- Two of these carry the lid of a pool cleaner, about 0.3 kg with its centre 165 mm ahead of the hinge. It must open by 100° and then stay up against a stop.
- All sizes are from the hinge pin's axis.
- Pin: 4 × 16 mm, lying in a fork whose slot is 4.9 mm wide at its foot.
- The fork's post ends 49 mm below the axis.
- Lid: two screw bosses for 2.9 mm screws, 48 and 74 mm ahead, their faces 1 mm above the axis, 7 mm to the right of the fork's middle at both hinges.
- A fixed panel covers the hinge, its underside about 5 mm above the axis there. Its front edge is 32.5 mm ahead and 8 to 11 mm above the axis, with a gap of only about 1.5 mm to the lid.
- Pool water and sun; 60,000 a year.

The lid's pivot lies behind the edge of a fixed panel, so a straight arm would hit that edge at once. The arm has to reach round it.

I give it a gooseneck: a spoke down from the pin, then an arc of 41.5 mm radius about the pin. As the lid turns, the arc stays on its own circle. Its inner side, at 37 mm, passes the panel's edge, which lies at about 34 mm. At 101° the spoke comes up under the panel and stops the lid. The neck's lowest point is 46 mm down, 3 mm above the post.

The section is 9 × 4.4 mm. Half the lid's weight gives 1.5 N × 165 mm, and over 59 mm³ that is 4 MPa.

It is moulded in PBT-GF30, parted at mid-thickness. The pin presses into a 3.97 mm bore. The foot's screw slots open sideways, so the mould needs no slide, and one arm serves both hinges. Straight edges would drag on the steel, so the plate narrows by 0.5° both ways from the parting plane, the foot goes on at 0.5°, and the slots widen by 0.5° toward their open ends. A foot that meets the bosses' level at its screws lies 0.04 mm higher at the plate. On a plate that ends at the bosses' level this would be a slight undercut, so the plate's top and end reach 0.02 mm past the foot's. The pin's bore is short and stays straight for the press fit.

CAD program (CadQuery, mm):

```python
"""Hinge arm, drawn with the lid shut. The pin's axis is z and points to the cleaner's left; x points to the rear, y up.
HINGE_X, HINGE_Z, ARM_FOOT_Z and ARM_SCREW_XS are places in the whole cleaner; only their differences count here."""

import math
import cadquery as cq

ARM_DRAFT = 0.5  # on the plate, the foot and the slots
WALL = 2.5


def polar(r, degrees):
    return r * math.cos(math.radians(degrees)), r * math.sin(math.radians(degrees))


def slope(degrees):
    return math.tan(math.radians(degrees))


SMALL = 2.9
HINGE_X = 88
HINGE_Z = 273
HINGE_PIN = 4
ARM_FOOT_Z, ARM_SCREW_XS, ARM_SCREW_OFF = 274, (14, 40), 7


def open_slot(x, z, screw):
    """A screw's slot in the foot, open toward -z, where it widens by its draft. This is laid along the arm's z, the way the mould opens."""
    r = screw / 2 + 0.2
    shut, mouth, wide = z + r, z - 20, r + (20 + r) * slope(ARM_DRAFT)
    return (
        cq.Workplane("XZ")
        .polyline([(x - r, shut), (x - wide, mouth), (x + wide, mouth), (x + r, shut)])
        .close()
        .extrude(6, both=True)
        .edges("|Y")
        .edges(">Z")
        .fillet(r - 0.1)
    )


ARM_T, ARM_R, ARM_W, ARM_START, ARM_SPOKE = 4.4, 41.5, 9, 185.5, 275.5

foot_y, foot_x = ARM_FOOT_Z - HINGE_Z, [x - HINGE_X for x in ARM_SCREW_XS]


def on_spoke(along, aside):
    """The point so far along the spoke from the pin, and so far to the spoke's rear side."""
    ux, uy = polar(1, ARM_SPOKE)
    return along * ux - aside * uy, along * uy + aside * ux


def plate_outline(z):
    """The plate's outline at the level z: the foot's strip, the curved neck, the spoke and the eye round the pin."""
    less = abs(z) * slope(ARM_DRAFT)
    half = ARM_W / 2 - less
    spoke = (ARM_W - 0.2) / 2 - less
    inner, outer = ARM_R - half, ARM_R + half
    middle = (ARM_START + ARM_SPOKE) / 2
    reach = math.sqrt(half**2 - spoke**2)  # from the eye's centre to where the spoke's sides leave it

    # reaches 0.02 past the foot, which so makes no undercut
    left, right = foot_x[0] - 5.04 + less, -ARM_R - less
    top = foot_y + 0.08 - less
    bottom = top - 2 * half

    cap_x, cap_y = polar(ARM_R, ARM_START)
    bend_x, bend_y = polar(half, 45)
    return (
        cq.Workplane("XY", origin=(0, 0, z))
        .moveTo(left, bottom)
        .lineTo(left, top)
        .lineTo(right, top)
        .lineTo(right, cap_y + math.sqrt(half**2 - (right - cap_x) ** 2))
        .threePointArc((cap_x + bend_x, cap_y + bend_y), polar(inner, ARM_START))
        .threePointArc(polar(inner, middle), on_spoke(math.sqrt(inner**2 - spoke**2), -spoke))
        .lineTo(*on_spoke(reach, -spoke))
        .threePointArc(on_spoke(-half, 0), on_spoke(reach, spoke))
        .lineTo(*on_spoke(ARM_R - reach, spoke))
        .threePointArc(on_spoke(ARM_R, half), on_spoke(outer, 0))
        .threePointArc(polar(outer, middle), (-math.sqrt(outer**2 - bottom**2), bottom))
        .close()
        .val()
    )


# the plate narrows both ways from the parting plane, z = 0
plate = cq.Workplane(obj=cq.Solid.makeLoft([plate_outline(z) for z in (-ARM_T / 2, 0, ARM_T / 2)], True))

# straight, for the press fit
pin_hole = cq.Workplane("XY").circle(HINGE_PIN / 2 - 0.015).extrude(ARM_T, both=True)

foot_length, foot_height = foot_x[1] - foot_x[0] + 10, WALL + 0.08
foot_depth = ARM_SCREW_OFF + 4.5 - ARM_T / 2
foot_less = foot_depth * slope(ARM_DRAFT)
foot = (
    cq.Workplane("XY", origin=((foot_x[0] + foot_x[1]) / 2, foot_y - WALL / 2, -ARM_T / 2))
    .rect(foot_length, foot_height)
    .workplane(offset=-foot_depth)
    .rect(foot_length - 2 * foot_less, foot_height - 2 * foot_less)
    .loft(ruled=True)
)

arm = plate.cut(pin_hole).union(foot)
for at in foot_x:
    arm = arm.cut(open_slot(at, -ARM_SCREW_OFF, SMALL))

result = arm
```
